Inside the back of a talking toy, a loudspeaker 28 mm across and 5 mm deep lies face down on its card gasket in a round seat behind a grille, and this piece holds it there. Two bosses for 2.6 × 8 tapping screws stand 19.5 mm either side of the speaker's axis. From the plane of their tips the back of the speaker's 2.3 mm wide rim is 3.8 mm toward the grille, the basket inside the rim is up to 23.4 mm across, and the magnet, 13.5 mm across, stands 0.1 mm out past the plane. Two leads are soldered to the basket beside the magnet and must come out freely. It must not buzz or let go when the toy is dropped; 100,000 a year.

Only the rim may be pressed, since the basket is thin sheet and the magnet sits on it. So the clamp is a flat ring with two ears and a raised collar that reaches down to a foam ring on the rim.

The plate is 1.5 mm of ABS, 28 mm across, with 2.9 mm screw holes in its ears. That leaves 6.5 mm of each screw for the boss. The collar is 3.3 mm high, 0.5 mm short of the rim, and a soft foam ring, 24 × 28 mm and 1 mm thick, is stuck on the back of the rim; squeezed to 0.5 mm, it still presses when the parts are 0.2 mm out either way. A collar of 3.8 mm, exactly the distance to the rim, would not press: the plate would stop on the bosses with the card gasket unsqueezed, and a collar or gasket only 0.1 mm under size would leave the speaker loose to buzz. At its root the collar runs from 24.4 to 27.6 mm in diameter, so it stays 0.5 mm clear of the basket.

A 22 mm hole in the middle passes the magnet and the leads. The mould parts through the plate and needs no side cores. Gluing the speaker would save two screws, but the glue could run into the cone.

The part in build123d (millimetres):

```python
"""Speaker clamp."""

import math
from functools import cache
from build123d import *

ARC = "arc"  # in place of a corner radius: an arc runs through this point, from the one before to the next
WALL = 1.5
CLEAR_D = 2.9
SPEAKER_Y = 28.5
CLAMP_Y = 23.6
CLAMP_EARS = 19.5
SPEAKER_D = 28  # outside diameter
SPEAKER_RIM_H = 0.6  # gasket thickness
FOAM = 0.5  # the foam ring on the back of the rim, squeezed from 1 mm


def outline(points, plane=Plane.XY):
    """A closed wire through points (u, v, corner radius)."""
    flat, runs = [plane.from_local_coords((p[0], p[1], 0)) for p in points], []
    for k, p in enumerate(flat):
        before, after, radius = flat[k - 1], flat[(k + 1) % len(flat)], (*points[k], 0)[2]
        if radius in (0, ARC):
            runs.append((before, p, after) if radius else (p,))
            continue
        half = math.radians((before - p).get_angle(after - p)) / 2
        run = min(radius / math.tan(half), 0.48 * (before - p).length, 0.48 * (after - p).length)
        a, b = (before - p).normalized(), (after - p).normalized()
        runs.append((p + a * run, p + (a + b).normalized() * (run * (1 - math.sin(half)) / math.cos(half)), p + b * run))
    edges = []
    for run, following in zip(runs, runs[1:] + runs[:1]):
        if len(run) == 3:
            edges.append(Edge.make_three_point_arc(*run))
        if (following[0] - run[-1]).length > 1e-6:
            edges.append(Edge.make_line(run[-1], following[0]))
    return Wire(edges)


def turned(profile, origin=(0, 0, 0), axis=(0, 0, 1), seam=None, angle=360):
    """A profile of (radius, height, corner radius) revolved about an axis."""
    axis = Vector(axis).normalized()
    seam = Vector(seam) if seam else Plane(origin, z_dir=axis).x_dir
    return Solid.revolve(Face(outline(profile, Plane(origin, x_dir=seam, z_dir=seam.cross(axis)))), angle, Axis(origin, axis))


@cache
def make_speaker_clamp():
    """z = 0 lies on the bosses; its ring squeezes the foam on the back of the speaker's rim."""
    reach = SPEAKER_Y - SPEAKER_RIM_H - 0.5 - FOAM - CLAMP_Y
    with BuildPart() as clamp:
        with BuildSketch():
            Circle(SPEAKER_D / 2)
            SlotCenterToCenter(2 * CLAMP_EARS, 7)
            Circle(SPEAKER_D / 2 - 3, mode=Mode.SUBTRACT)
            with Locations((-CLAMP_EARS, 0), (CLAMP_EARS, 0)):
                Circle(CLEAR_D / 2, mode=Mode.SUBTRACT)
        extrude(amount=-WALL)
        add(turned([(SPEAKER_D / 2 - 1.8, 0), (SPEAKER_D / 2 - 0.2, 0), (SPEAKER_D / 2 - 0.3, reach), (SPEAKER_D / 2 - 1.7, reach)]))
    return clamp.part


result = make_speaker_clamp()
```
